A launcher's hopper swings 14.5° each way on an upright spindle, up to 30 times a minute. The spindle connects the hopper's base plate to two bearings in a fixed block.

Heights from the upper bearing's top face:
- Bearings: 8 mm bore, 5 mm wide, inner rings 10.6 mm outside, with a 12 mm spacer between them. The outer rings must not be touched.
- Base plate: 4 mm thick, underside at +27 mm. Its hole is 11.2 mm across with two flats 9.2 mm apart, which must stop it turning. An M5 screw with a 15 mm washer holds it from above.
- An M4 screw and a 9 mm washer retain the spindle from below. Nothing may hang below -26 mm.
- Loads: 20 N down, 4 N m bending.
- Dry halls. Quantity: 200 a year.

The part is round except for one key, so it is turned from free-cutting steel and then has two flats milled.

The journal is 8 mm in diameter and 22.1 mm long, 0.1 mm more than the stack of bearings and spacer. The bottom washer therefore tightens on the spindle and not on the rings. Above the journal a 10.4 mm land, 0.6 mm high, bears on the inner ring only. The body then widens to 15 mm to give the plate a broad seat.

Bending peaks where the journal meets the land: 4,000 / 50 = 80 MPa, well inside the steel's yield. Both threaded holes stop short of this section.

On top, an 11 mm pilot with flats 9 mm apart centres and keys the plate. It is 3.5 mm high, less than the plate's 4 mm, so the M5 screw clamps the plate. The flats also take a spanner during assembly.

The part in FreeCAD (millimetres):

```python
"""Spindle."""

import FreeCAD as App
import Part
from FreeCAD import Vector
from math import radians, tan

BEARING_BORE = 8
BEARING_W = 5
BEARING_LAND = 10.6
BEARING_GAP = 12
SPINDLE_D, SPINDLE_H, SPINDLE_FLOAT = 15, 27, 0.1
SPINDLE_TAPS = ((5, 16), (4, 12))  # thread and drilled depth, top and bottom
PILOT_D, PILOT_FLATS, PILOT_H = 11, 9, 3.5  # the spindle's end locates the platform, is keyed to it and takes a spanner
JOURNAL_L = 2 * BEARING_W + BEARING_GAP + SPINDLE_FLOAT
Z = Vector(0, 0, 1)


def drilled(at, way, d, depth):
    """A blind hole that ends in the drill's point."""
    bore = Part.makeCylinder(d / 2, depth, at, way)
    point = Part.makeCone(d / 2, 0, d / 2 / tan(radians(59)), at + way * depth, way)
    return bore.fuse(point)


def slab(x, y, z):
    """A block between two values on each axis."""
    return Part.makeBox(*(abs(b - a) for a, b in (x, y, z)), Vector(min(x), min(y), min(z)))


def turned(points):
    """A body of revolution about z from (radius, height) corners."""
    corners = [Vector(r, 0, z) for r, z in points]
    face = Part.Face(Part.makePolygon(corners + corners[:1]))
    return face.revolve(Vector(0, 0, 0), Z, 360)


def spindle_profile():
    r, head, pilot, top = BEARING_BORE / 2, SPINDLE_D / 2, PILOT_D / 2, SPINDLE_H + PILOT_H
    return [(0, -JOURNAL_L), (r - 0.4, -JOURNAL_L), (r, 0.4 - JOURNAL_L), (r, 0), (BEARING_LAND / 2 - 0.1, 0), (BEARING_LAND / 2 - 0.1, 0.6), (head - 0.5, 0.6), (head, 1.1), (head, SPINDLE_H),
            (pilot, SPINDLE_H), (pilot, top - 0.4), (pilot - 0.4, top), (0, top)]


spindle = turned(spindle_profile())
for side in (-1, 1):
    spindle = spindle.cut(slab((side * PILOT_FLATS / 2, side * SPINDLE_D), (-SPINDLE_D, SPINDLE_D), (SPINDLE_H, SPINDLE_H + PILOT_H)))
spindle = spindle.cut(drilled(Vector(0, 0, SPINDLE_H + PILOT_H), -Z, *SPINDLE_TAPS[0]))
spindle = spindle.cut(drilled(Vector(0, 0, -JOURNAL_L), Z, *SPINDLE_TAPS[1]))

result = spindle.removeSplitter()
Part.show(result)
```
